A glass disc in an instrument cover is held from behind, between the two faces of a rubber channel. This part holds it there. Sizes are from a shoulder inside the cover, with the part on its open side.

- Cover: aluminium, threaded M85 x 1 from 2 to 7 mm before the shoulder, and relieved to 85.5 mm across in the last 2 mm. The shoulder's bore is 82 mm.
- The channel is 81.5 mm outside and 70 inside. Its 2 mm faces are squeezed to 1.7 when the part's front lies level with the shoulder; the squeeze must not depend on how hard it is tightened.
- View through the window: 64 mm across, to be kept clear.
- A display panel lies 7.4 mm before the shoulder, and its keys reach into the middle.
- Fitted and removed from the open side.
- 2,000 a year.

Screwing down until the rubber feels tight would leave the squeeze to the fitter, so the ring stops on the shoulder instead. Its flat front then sets the 1.7 mm every time.

It is turned and threaded from 6061 tube, which wastes little metal on a ring with so large a hole. The 66 mm bore clears the 64 mm view and the keys, and still backs the whole face of the rubber from 70 mm outward. At 6 mm thick, four turns of its thread engage and 1.4 mm remains to the display panel.

A 0.7 mm chamfer on the leading edge starts the thread and leaves 0.8 mm of flat bearing on the shoulder.

There is no room for a hexagon or a raised grip, so two 3.2 mm holes on a 38 mm radius take a pin spanner. They are blind, 3.5 mm deep, with 1.5 mm left under the point, so the pins cannot reach the rubber.

CAD program (CadQuery, mm):

```python
"""Retaining ring. Its back, with the spanner holes, is at z = 0; its front, at z = 6, bears on the cover's shoulder."""

from math import radians, tan
import cadquery as cq

RING_THREAD = 85
RING_BORE = 66
RING_T = 6
RING_EDGE = 0.7
RING_HOLE, RING_HOLE_R, RING_HOLE_DEPTH = 3.2, 38, 3.5  # for a pin spanner


def lean(length, angle):
    return length * tan(radians(angle))


def point(d):
    """Length of a 118 degree drill's point."""
    return lean(d / 2, 31)


def drilled(d, depth):
    """The room of a blind drilled hole, up from z = 0."""
    return (
        cq.Workplane("XZ")
        .polyline([(0, 0), (d / 2, 0), (d / 2, depth), (0, depth + point(d))])
        .close()
        .revolve(360, (0, 0), (0, 1))
    )


retainer = (
    cq.Workplane("XY")
    .circle(RING_THREAD / 2)
    .extrude(RING_T)
    .faces(">Z")
    .edges()
    .chamfer(RING_EDGE)
    .faces(">Z")
    .workplane(origin=(0, 0, RING_T))
    .hole(RING_BORE)
)
for x in (RING_HOLE_R, -RING_HOLE_R):
    retainer = retainer.cut(drilled(RING_HOLE, RING_HOLE_DEPTH).translate((x, 0, 0)))

result = retainer
```
